- Needed: the sliding, toothed jaw of a pipe wrench for steel pipe of 21.3 to 42.2 mm.
- Datum: X on the shank's axis, zero at the adjusting nut's middle, jaws nearly shut at −X, mouth toward −Y.
- Nut: 13.5 mm long, 3/4-6 stub Acme, bore 16.6, groove diameter 19.6, pitch 4.233 mm.
- Passage in the housing: 10.4 mm thick, 19.8 across at x = −10, flaring 3° toward the mouth at x = −48. The jaw rocks 3° each way there and must not turn.
- Opposing teeth: 18 mm wide, from (−52.6, −12.7) to (−51.1, −41.2).
- Travel: 40 mm outward, still held by the nut.
- Load at y = −27: 5.3 kN toward −X with 1.8 kN toward −Y; 1.5 times that without bending.
- Teeth must bite steel pipe for years, in grit and water.
- 50,000 a year.

Hard teeth on a tough shank suggest a case-hardening steel. 16MnCr5, carburised and quenched once, gives about 58 HRC at the teeth and 35 in the core. At this volume a drop forging pays, with 7° of draft.

The neck is the weakest section: 18.3 x 9.2 mm, with a 4 mm inside corner. The load bends it with about 133 N m, which gives some 320 MPa with tension included.

The shank is 9.6 mm thick, so the passage keeps it from turning, and only its two narrow edges are threaded. It ends at x = 49.7, so at 40 mm of travel its tip still stands 3 mm beyond the nut. A sunk panel on each side leaves only a rim to grind.

The head thickens to 16 mm at the teeth. Their row leans 3.5°, so both rows together open 6.5° toward the mouth and still open when the jaw has rocked 3° into the bite. The teeth point toward the shank, against the pipe's drag.

The model, in FreeCAD:

```python
"""Hook jaw."""

import FreeCAD as App
import Part
from FreeCAD import Vector
from math import cos, radians, sin, tan

THREAD_D, ROOT_D, PITCH, THREAD_ANGLE, SHANK_GROOVE = 19, 15.8, 25.4 / 6, 29, 1.7
THREAD_START, THREAD_TURNS, ROOT_R = -13.5, 15, 0.3  # the groove starts on a flat of the shank, where it is little bent
RIM_R = 1
TOOTH_LEAN, TOOTH_ROOT_R, TOOTH_GAP_W = 30, 0.5, 6
STOCK = 1.2
HEEL_W = 18
NECK, NECK_R = 9.3, 4
HOOK = [(-74.8, 8.7, 20), (-74.8, -25.5, 32), (-63, -41.5, 4), (-56, -41, 2), (-54.4, -NECK, NECK_R), (-25, -NECK, 0), (-25, NECK, 0)]
HOOK_T, HOOK_EDGE_R, FORGE_DRAFT, FORGE_R = 9.2, 1.4, 7, 2
HOOK_PAD = [(-60.3, -41, 3), (-56.2, -41, 1.2), (-55.6, -9, 2), (-57.6, -5.2, 2), (-62.6, -8.6, 3), (-62.5, -31, 2.5), (-66, -34.8, 2.5)]
HOOK_W, HOOK_PAD_R, FACET_R = 16, 0.8, 28
PAD_FACET = (Vector(-58, -32, HOOK_W / 2), Vector(0.25, -0.06, 1))  # the pad thins toward its outer teeth
HOOK_FACE = App.Placement(Vector(-56.7, -41.8, 0), App.Rotation(Vector(0, 0, 1), 180 - 3.5))  # outer end of the row of teeth
HOOK_TEETH = (10, 2.6, -1)  # number, pitch, first tip
SHANK_T, SHANK_TO, PANEL_W, PANEL_TO, PANEL_DEPTH, PANEL_DRAFT, CENTRE_D = 9.6, 49.7, 8.2, 44, 1.7, 15, 3
SHANK_FROM, PANEL_FROM, SHANK_FORGED_W = -44, -30, 21.6


def outline(corners, z=0, inset=0):
    """A wire at height z through counterclockwise corners (x, y, radius), moved inward by inset."""
    points = [Vector(x, y, z) for x, y, r in corners]
    count = len(points)
    bends = []
    for i, (x, y, r) in enumerate(corners):
        before = (points[i] - points[i - 1]).normalize()
        after = (points[(i + 1) % count] - points[i]).normalize()
        n1 = Vector(-before.y, before.x, 0)
        n2 = Vector(-after.y, after.x, 0)
        mitre = (n1 + n2) * (1 / (1 + n1.dot(n2)))
        if r:
            side = 1 if before.cross(after).z > 0 else -1
            centre = points[i] + mitre * (side * r)
            reach = inset - side * r
            middle = (n1 + n2).normalize()
            bends.append([centre + n1 * reach, centre + middle * reach, centre + n2 * reach])
        else:
            bends.append([points[i] + mitre * inset])
    edges = []
    for i, bend in enumerate(bends):
        if len(bend) == 3:
            edges.append(Part.Arc(*bend).toShape())
        edges.append(Part.LineSegment(bend[-1], bends[(i + 1) % count][0]).toShape())
    return Part.Wire(edges)


def slot(x_from, x_to, width, z, inset=0):
    """A round-ended slot along X at height z, moved inward by inset."""
    a, b = x_from + width / 2, x_to - width / 2
    r = width / 2 - inset
    return Part.Wire([
        Part.LineSegment(Vector(a, -r, z), Vector(b, -r, z)).toShape(),
        Part.Arc(Vector(b, -r, z), Vector(b + r, 0, z), Vector(b, r, z)).toShape(),
        Part.LineSegment(Vector(b, r, z), Vector(a, r, z)).toShape(),
        Part.Arc(Vector(a, r, z), Vector(a - r, 0, z), Vector(a, -r, z)).toShape(),
    ])


def edges_at(shape, z):
    """The edges of shape that lie at height z."""
    return [e for e in shape.Edges if abs(e.CenterOfMass.z - z) < 0.01]


def tooth_roots(count, pitch, first_tip):
    """The roots of a row of teeth whose tips lie along -Y, the metal on +X."""
    lean = radians(TOOTH_LEAN)
    return [(pitch * sin(lean) * cos(lean), -first_tip - pitch * (k + sin(lean) ** 2)) for k in range(count)]


def hook_forging():
    draft = tan(radians(FORGE_DRAFT))

    top = HOOK_T / 2
    hook = Part.makeLoft([outline(HOOK), outline(HOOK, top, top * draft)], True, True)
    # The end inside the shank stays sharp
    rim = [e for e in edges_at(hook, top) if e.CenterOfMass.x < HOOK[-1][0] - 1]
    hook = hook.makeFillet(HOOK_EDGE_R, rim)

    # The pad widens downward from its top
    pad_top = HOOK_W / 2 + STOCK
    pad = Part.makeLoft([outline(HOOK_PAD, 0, -pad_top * draft), outline(HOOK_PAD, pad_top)], True, True)
    pad = pad.makeFillet(HOOK_PAD_R, edges_at(pad, pad_top))
    pad_solid = pad.Solids[0]

    # Round the foot of the pad where it stands on the hook
    forging = hook.fuse(pad).removeSplitter()
    foot = [
        e
        for e in edges_at(forging, top)
        if pad_solid.isInside(e.valueAt((e.FirstParameter + e.LastParameter) / 2), 0.01, True)
    ]
    forging = forging.makeFillet(FORGE_R, foot)
    forging = forging.cut(Part.makeCylinder(FACET_R, HOOK_T, *PAD_FACET))

    tail_top = SHANK_T / 2 + STOCK
    tail = Part.makeLoft(
        [
            slot(SHANK_FROM, SHANK_TO, SHANK_FORGED_W, 0),
            slot(SHANK_FROM, SHANK_TO, SHANK_FORGED_W, tail_top, tail_top * draft),
        ],
        True,
        True,
    )
    tail = tail.makeFillet(FORGE_R, edges_at(tail, tail_top))

    floor = SHANK_T / 2 - PANEL_DEPTH
    panel = Part.makeLoft(
        [
            slot(PANEL_FROM, PANEL_TO, PANEL_W, floor),
            slot(PANEL_FROM, PANEL_TO, PANEL_W, floor + 2 * PANEL_DEPTH, -2 * PANEL_DEPTH * tan(radians(PANEL_DRAFT))),
        ],
        True,
        True,
    )
    panel = panel.makeFillet(RIM_R, edges_at(panel, floor))

    half = forging.fuse(tail).removeSplitter().cut(panel)
    return half.fuse(half.mirror(Vector(0, 0, 0), Vector(0, 0, 1)))


jaw = hook_forging()

# Turned edges and ground rims of the shank
shank_start = Vector(SHANK_FROM, 0, 0)
shank_length = SHANK_TO - SHANK_FROM
shank = Part.makeCylinder(THREAD_D / 2, shank_length, shank_start, Vector(1, 0, 0)).common(
    Part.makeBox(shank_length, 2 * THREAD_D, SHANK_T, Vector(SHANK_FROM, -THREAD_D, -SHANK_T / 2))
)
waste = Part.makeCylinder(THREAD_D, shank_length, shank_start, Vector(1, 0, 0)).cut(shank)
jaw = jaw.cut(waste)

# Ground pads, centre hole, teeth and thread
jaw = jaw.common(Part.makeBox(300, 300, HOOK_W, Vector(-150, -150, -HOOK_W / 2)))
jaw = jaw.cut(
    Part.makeCone(CENTRE_D / 2, 0, CENTRE_D * cos(radians(30)), Vector(SHANK_TO, 0, 0), Vector(-1, 0, 0))
)

gap = Part.makeBox(8, TOOTH_GAP_W, 2 * HEEL_W, Vector(-8, -TOOTH_GAP_W, -HEEL_W))
gap = gap.makeFillet(TOOTH_ROOT_R, edges_at(gap, 0))
for x, y in tooth_roots(*HOOK_TEETH):
    root = App.Placement(Vector(x, y, 0), App.Rotation(Vector(0, 0, 1), -TOOTH_LEAN))
    jaw = jaw.cut(gap.transformed((HOOK_FACE * root).toMatrix()))

# One turn of the groove about X, starting on +Z
mouth = SHANK_GROOVE + PITCH * tan(radians(THREAD_ANGLE / 2))
groove = [
    (-SHANK_GROOVE / 2, ROOT_D / 2, ROOT_R),
    (SHANK_GROOVE / 2, ROOT_D / 2, ROOT_R),
    (mouth / 2, ROOT_D / 2 + PITCH / 2, 0),
    (-mouth / 2, ROOT_D / 2 + PITCH / 2, 0),
]
helix = Part.makeHelix(PITCH, PITCH, ROOT_D / 2).rotated(Vector(0, 0, 0), Vector(1, 0, 1), 180)
profile = outline(groove).rotated(Vector(0, 0, 0), Vector(1, 0, 0), 90)
turn = Part.Wire(helix.Edges).makePipeShell([profile], True, True)
for k in range(THREAD_TURNS):
    jaw = jaw.cut(turn.translated(Vector(THREAD_START + k * PITCH, 0, 0)))

result = jaw
Part.show(result)
```
